Design the soft lining for the calf support of an ankle trainer that is lent from patient to patient.

The support is a half-round metal trough with an inside radius of 71.5 mm and a height of 90.6 mm. At both ends of the half round it runs on into flat legs. On these, 7 mm past the end of the curve, sit nut heads 7.9 mm across and 2 mm high, which must stay free.

The calf may be 120 mm wide and needs at least 125 mm of clear width. It rests with up to 50 N for half an hour at a time. The lining touches skin or a thin sock, and the loan service must be able to renew it without tools. We use 1,200 a year, plus spares.

A flat piece of fabric-faced foam, bent into the trough and stuck there, does the whole job. It is cut on a steel-rule die, which is cheap and makes the spares too. The adhesive back lets the service peel it off and press in a new one.

At 5 mm thick it leaves 2 x (71.5 - 5) = 133 mm for the calf. The load is light: 50 N over 133 x 90.6 mm is about 4 kPa.

It covers the trough's full height, so the leg rests on foam from edge to edge. Round the curve it covers 176°, not 180°. That stops it about 2.5 mm short of each end, clear of the nut heads, and allows for a little error in sticking it down. Cut flat, it is a plain rectangle about 212 mm long.

The model, in CadQuery:

```python
"""Calf pad."""

import cadquery as cq

SHEET = 2.5
CALF_W = 151
CALF_IN = CALF_W / 2 - SHEET
BACK_TOP = 289
CRADLE_T = 1.5
CRADLE_LOW = 196
CALF_PAD_T = 5
LID_T = 2.4
CRADLE_TOP = BACK_TOP - LID_T
CALF_PAD_ANGLE = 176
radius = CALF_IN - CRADLE_T
thickness = CALF_PAD_T
height = CRADLE_TOP - CRADLE_LOW
angle = CALF_PAD_ANGLE

pad = (
    cq.Workplane("XZ")
    .moveTo(radius - thickness / 2, 0)
    .rect(thickness, height)
    .revolve(angle, (0, 0, 0), (0, 1, 0))
    .rotate((0, 0, 0), (0, 0, 1), -angle / 2)
)

result = pad
```
